- Ties one side plate of a gripper's body to the flange plate that carries the gripper. One stands on each side.
- Datum: the corner where the flange's lower face meets the plane of the side plate's outer face.
- Flange: 5 mm thick, reaching 19 mm outward from the corner. M4 threads 13 mm out, at 12 mm each side of the middle.
- Side plate: 3 mm thick, 45 mm wide, hanging down from 3 mm below the flange, which it does not touch. M4 screws cross it 13 mm below the corner, at 15.5 mm each side of the middle.
- A tool box starts 38 mm below the corner.
- The gripper rolls about an axis 35 mm inward of the corner. At the end of its pitch, the wrist frame leaves it a radius of 64.75 mm.
- Load, from 5 kg held level: 170 N of pull or push along the side plate or, with the gripper rolled so that the plate stands on edge, 5.7 N m in the plate's own plane.
- Four a year, in dry dust.

The two faces to be joined are square to each other, so a length of standard 25 × 25 × 3 mm angle does the job. It is sawn to 45 mm, the width of the side plate, and drilled. No bending or milling is needed.

The pull acts on the foot's screws, 10 mm from the face of the upright leg: 170 × 10 = 1,700 N mm. The heel is 45 mm long and 3 mm thick, with a section modulus of 67 mm³. That gives 25 MPa, little for 6061-T6.

With the side plate on edge, the 5.7 N m pulls on one of the foot's two screws, 24 mm apart: 5,700 / 24 = 238 N. Half the heel, 33.75 mm³, takes it: 238 × 10 / 33.75 = 70 MPa or so, still far below the alloy's yield of 240 MPa.

Four 4.5 mm holes take the M4 screws, with enough play to square the body up before tightening. Each leg's holes lie 13 mm from the heel, near the middle of the leg, where a screw head clears the other wall. The 25 mm upright ends well above the tool box. The foot stands 6 mm past the flange's edge, and its corners swing at √(60² + 22.5²) = 64.1 mm, 0.7 mm inside the wrist frame's room, so a larger angle would strike.

The part in FreeCAD (millimetres):

```python
"""Gripper angle. Its heel at the origin, one leg along x (outward) and the other along z, which points down as fitted."""

import FreeCAD as App
import Part
from FreeCAD import Vector

CLEAR = {3: 3.4, 4: 4.5, 5: 5.5, 6: 6.6}  # ISO 273 medium
PLATE_T = 5
BEVEL_BACK = 45
ANGLE = (25, 3)
ANGLE_SCREW = (48, 12)
SIDE_X = 32
SIDE_T = 3
BODY_W = 45
SIDE_SCREW_Y = 15.5
SIDE_SCREW_DEPTHS = (63, 129)
X = Vector(1, 0, 0)
Z = Vector(0, 0, 1)
SIDES = (1, -1)

FLANGE_DEPTH = BEVEL_BACK + PLATE_T
ANGLE_X = SIDE_X + SIDE_T

leg, wall = ANGLE
corner = Vector(0, -BODY_W / 2, 0)
part = Part.makeBox(leg, BODY_W, wall, corner)
part = part.fuse(Part.makeBox(wall, BODY_W, leg, corner)).removeSplitter()

holes = []
for s in SIDES:
    holes.append(Part.makeCylinder(CLEAR[4] / 2, wall, Vector(ANGLE_SCREW[0] - ANGLE_X, s * ANGLE_SCREW[1], 0), Z))
    holes.append(Part.makeCylinder(CLEAR[4] / 2, wall, Vector(0, s * SIDE_SCREW_Y, SIDE_SCREW_DEPTHS[0] - FLANGE_DEPTH), X))

result = part.cut(holes)
Part.show(result)
```
